In each of a robot arm's two main joints, a reducer on one side locates the axis. On the other side a removable hollow shaft end steadies the arm in a ball bearing. Datum: the arm's flank, measured outward along the joint's axis.

- The bearing, 100 x 125 x 13 mm, lies from -13 to 0 in the arm.
- The fork's cheek runs from 2 to 18 mm, with a 113 mm bore and eight M5 threads on a 123 mm circle from 22.5°.
- The reducer fixes the axis, so this part must not force the bearing off centre or push it endways.
- A motor 66 mm across and leads of 7 mm pass through it. Leads are changed by drawing it out.
- Radial load: at most 4 kN, if it took the arm's whole sideways moment.
- 40 a year.

The joint already has one fixed axis, so this part has to float until it is screwed down. Its journal is 99.98 mm, a slip fit in the bearing. Its body is 112.4 mm in the cheek's 113 mm bore, so it finds its place from the bearing. A step 1 mm clear of the bearing's face keeps end load off it.

After that friction holds it: eight M5 screws at about 5 kN give 8 x 5 x 0.15 = 6 kN, against 4 kN. They sit in a flange 133 mm across and 8 mm thick.

The 92 mm bore leaves 13 mm round the motor for the leads, and widens to 106 mm at its outer end. That leaves a 4 mm wall under the bearing. I turn it from 7075, which is hard enough for a fit that is drawn in and out; 4 kN on a 24.5 mm lever gives 98,000 / 76,800 = 1.3 MPa at the cheek's outer face, and on a 7.5 mm lever 30,000 / 27,800 = 1.1 MPa in the 4 mm wall.

The part in CadQuery (millimetres):

```python
"""Journal."""

import cadquery as cq

EDGE = 0.5  # lead-in on bores and turned pieces
CHEEK_GAP = 2
CHEEK_WALL = 16
REDUCER_D = 133
REDUCER_PILOT = 113
REDUCER_PCD = 123
JOURNAL_D = 100
JOURNAL_BORE = 92
JOURNAL_FLANGE_T = 8
STEADY_T = 13
CLEARANCE = {3: 3.4, 4: 4.5, 5: 5.5, 6: 6.6, 8: 9, 10: 11, 12: 13.5}

CHEEK_FACE = CHEEK_GAP + CHEEK_WALL
JOURNAL_TOP = CHEEK_FACE + JOURNAL_FLANGE_T

bore_r = JOURNAL_BORE / 2
steady_r = (JOURNAL_D - 0.02) / 2
shoulder_r = (JOURNAL_D + 6) / 2
pilot_r = (REDUCER_PILOT - 0.6) / 2
flange_r = REDUCER_D / 2
shoulder_edge = 0.4  # the shoulder is only 1 high

# (radius, z) corners of the turned piece, counter-clockwise, with a lead-in on each outside corner
JOURNAL = [
    (bore_r + EDGE, -STEADY_T),
    (steady_r - EDGE, -STEADY_T),
    (steady_r, -STEADY_T + EDGE),
    (steady_r, 1),
    (shoulder_r - shoulder_edge, 1),
    (shoulder_r, 1 + shoulder_edge),
    (shoulder_r, CHEEK_GAP),
    (pilot_r - EDGE, CHEEK_GAP),
    (pilot_r, CHEEK_GAP + EDGE),
    (pilot_r, CHEEK_FACE),
    (flange_r - EDGE, CHEEK_FACE),
    (flange_r, CHEEK_FACE + EDGE),
    (flange_r, JOURNAL_TOP - EDGE),
    (flange_r - EDGE, JOURNAL_TOP),
    (bore_r + 7, JOURNAL_TOP),
    (bore_r, JOURNAL_TOP - 7),
    (bore_r, -STEADY_T + EDGE),
]

result = (
    cq.Workplane("XZ")
    .polyline(JOURNAL)
    .close()
    .revolve(360, (0, 0, 0), (0, 1, 0))
    .faces(">Z")
    .workplane(origin=(0, 0, 0))
    .polarArray(REDUCER_PCD / 2, 22.5, 360, 8)
    .hole(CLEARANCE[5])
)
```
